- Floor of a vibrating bowl that holds up to 20 kg of loose steel sleeves, without lubricant.
- It lies on a cast seat of 334 mm diameter, round a 299.9 mm spigot whose straight side is 3 mm high. The seat has twelve M6 threads on a 320 mm circle.
- A clamping ring, 300 to 340 mm in diameter, presses it down.
- The bowl's wall stands round it, with 436 mm inside diameter and 2 mm thickness. A notch in the wall's lower edge, 12.4 mm wide and 3 mm high, fixes the angle between floor and outlet. One M6 thread lies in line with the notch when the bowl is in mid-position.
- A fitter must be able to turn the whole bowl 3° either way on its seat, to set the gap at the outlet, and then clamp it.
- The bowl shakes at 100 Hz.
- 100 a year.

Turning the bowl on fixed threads calls for slots, so the floor has twelve arc slots instead of round holes. They are 6.6 mm wide and let an M6 screw travel 3° each way. At the outlet, 212 mm out, that is 11 mm.

The floor is a flat ring, laser cut from 3 mm 304 sheet. Nothing near the sleeves may be oiled, so plain steel would rust. The 300.2 mm bore centres it on the spigot, and 3 mm of thickness uses the spigot's whole straight side.

Outside the seat the floor overhangs by 51 mm. If all 20 kg hung at the wall, 196 N / 1,050 mm × 51 mm / 1.5 mm² gives about 6 MPa, which leaves plenty for the shaking.

The outside diameter is 435.8 mm, so the floor slips into the wall for welding. A 12 mm tab enters the wall's notch and stops 0.5 mm short of the outside. Without it, the slots could be welded at any angle to the outlet.

The part in build123d (millimetres):

```python
"""Bowl floor."""

from build123d import *

CLEAR = {3: 3.4, 4: 4.5, 5: 5.5, 6: 6.6, 8: 9, 10: 11, 12: 13}
SPIGOT_D = 300
BOWL_CIRCLE = 320
BOWL_SCREWS = 12
SPIGOT_FIT = 0.1
BOWL_D = 440
BOWL_T = 2
FLOOR_T = 3
BOWL_R = BOWL_D / 2 - BOWL_T
BOWL_SET = 3  # degrees either way in the floor's arc slots, or 11 at the outlet: the bowl is turned up to a gauge in the outlet's gap, then clamped
FLOOR_TAB_W = 12

with BuildPart() as floor:
    with BuildSketch():
        Circle(BOWL_R - 0.1)
        with Locations((BOWL_R - BOWL_T / 4, 0)):
            Rectangle(2 * BOWL_T, FLOOR_TAB_W)
        Circle(SPIGOT_D / 2 + SPIGOT_FIT, mode=Mode.SUBTRACT)
        with BuildLine(mode=Mode.PRIVATE) as middle:
            CenterArc((0, 0), BOWL_CIRCLE / 2, -BOWL_SET, 2 * BOWL_SET)
        with PolarLocations(0, BOWL_SCREWS):
            SlotArc(middle.wire(), CLEAR[6], mode=Mode.SUBTRACT)
    extrude(amount=FLOOR_T)

result = floor.part
```
